Water jets must not get in where a servo motor's power cable outlet sits on its aluminium housing, which reaches 115 °C. The outlet's foot is 22 mm wide and 29 mm long with 2.5 mm corners; measured from its front edge, its hollow is 9.2 mm wide from 1.6 to 27.3 mm and widens to 18.6 mm between 16.6 and 21.8 mm. Four M2 screws stand 8.7 mm either side of the middle at 5.5 and 25.9 mm, each in a 4 mm collar that holds the foot 0.8 mm off the housing. Annual need: 20,000.

At 115 °C common nitrile rubber hardens, so the gasket is FKM, pressed in a shut mould.

The collars fix the gap at 0.8 mm. A sheet 1 mm thick is then squeezed by 20%, however hard the screws are turned.

Outline and opening follow the outlet's foot and hollow. The sealing strip is narrowest at the front, about 1.6 mm. Round each collar the rubber is cut away in a notch 4.2 mm wide that runs out to the side edge. The screws thus stand outside the sealing line, and about 2 mm of rubber remains between each notch and the hollow. Closed holes would leave only 0.2 mm of rubber at the side edges, which would tear in handling.

The part in build123d (millimetres):

```python
"""Power gasket."""

from math import copysign
from build123d import *

OUTLET_WALL = 1.6
OUTLET_DRAFT = 1.5
GASKET_T = 1
GROMMET_L = 4
RIDGE_R = 5
OUTLET_R = 1.2
POWER = dict(y=4.5, at=112.5, w=22, l=29, h=12, shoulder=8.8, ridge=12.4, block=(15, 23.4), tab=3.6,
             screws=[(x, y) for x in (-8.7, 8.7) for y in (-5.5, -25.9)],
             cable=6.4, cable_x=0, cable_h=5.8, grommet=8.8, nose=GROMMET_L, stop=1.86)
WELL_D = 4.6
STOP_D = 4
CUT = Mode.SUBTRACT


def level(z):
    return Plane.XY.offset(z)


def drafted(sketch, height, angle):
    """An outline drawn out along z, narrowing by the draft angle."""
    with BuildPart() as prism:
        extrude(sketch, amount=height)
        walls = prism.faces().filter_by(Plane.XY, reverse=True)
        draft(walls, Plane(sketch.face().center(), z_dir=(0, 0, height)), angle)
    return prism.part


def outlet_plan(o):
    with BuildSketch() as plan:
        RectangleRounded(o["w"], o["l"], 2.5, align=(Align.CENTER, Align.MAX))
    return plan.sketch


def outlet_roof(o, wall=0):
    """The gabled section, drawn out along the outlet; the rear edge is bevelled."""
    w, ridge, h, shoulder = o["w"] / 2 + 1, o["ridge"] / 2 - wall / 3, o["h"] - wall, o["shoulder"] - 1.2 * wall
    with BuildPart() as roof:
        with BuildSketch(Plane.XZ.offset(-o["nose"] - 1)) as gable:
            drop = (h - shoulder) / (w - 1 - ridge)
            Polygon((-w, 0), (w, 0), (w, shoulder - drop), (ridge, h), (-ridge, h), (-w, shoulder - drop), align=None)
            fillet(gable.vertices().group_by(Axis.Y)[-1], RIDGE_R - wall)
        extrude(amount=o["l"] + o["nose"] + 2)
        with BuildSketch(Plane.YZ):
            rear = 1.2 * wall - o["l"]
            Polygon((rear - 1, o["tab"] - 1), (rear + 5, h + 2.5), (rear - 1, h + 2.5), align=None)
        extrude(amount=o["w"], both=True, mode=CUT)
    return roof.part


def outlet_cross(o, wall=0):
    """The plan above the screw tabs: a block across and a tongue along."""
    front, rear = o["block"]
    with BuildSketch() as cross:
        with Locations((0, -front - wall)):
            Rectangle(o["w"] - 0.2 - 2 * wall, rear - front - 2 * wall, align=(Align.CENTER, Align.MAX))
        start = -wall if wall or not o["nose"] else o["nose"]
        with Locations((0, start)):
            Rectangle(o["ridge"] - 2 * wall, o["l"] - 0.1 - wall + start, align=(Align.CENTER, Align.MAX))
        fillet(cross.vertices(), 0.6 if wall else OUTLET_R)
    return cross.sketch


def outlet_room(o):
    """The hollow for the leads, open towards the motor."""
    with BuildPart() as room:
        add(drafted(outlet_cross(o, OUTLET_WALL), o["h"], OUTLET_DRAFT))
        add(outlet_roof(o, OUTLET_WALL), mode=Mode.INTERSECT)
        if not o["nose"]:  # skipped here: this outlet has a nose
            with BuildSketch(level(o["h"])):
                with Locations((o["cable_x"] - 2, 0)):
                    RectangleRounded(o["grommet"] + 6.6, 2 * (GROMMET_L + 1), 1)
                x, y = o["screws"][2]
                with Locations((x + 2, y + 2)):
                    RectangleRounded(WELL_D + 7, WELL_D + 7, 3.6)
            extrude(amount=-o["h"], taper=OUTLET_DRAFT, mode=CUT)
    return room.part


o = POWER

with BuildPart() as seal:
    extrude(outlet_plan(o), amount=GASKET_T)
    extrude(outlet_room(o).faces().sort_by(Axis.Z)[0], amount=GASKET_T, dir=(0, 0, 1), mode=CUT)
    with BuildSketch():  # notches for the outlet's collars
        with Locations(*[(x + copysign(STOP_D / 2, x), y) for x, y in o["screws"]]):
            SlotCenterToCenter(STOP_D, STOP_D + 0.2)
    extrude(amount=GASKET_T, mode=CUT)

result = seal.part
```
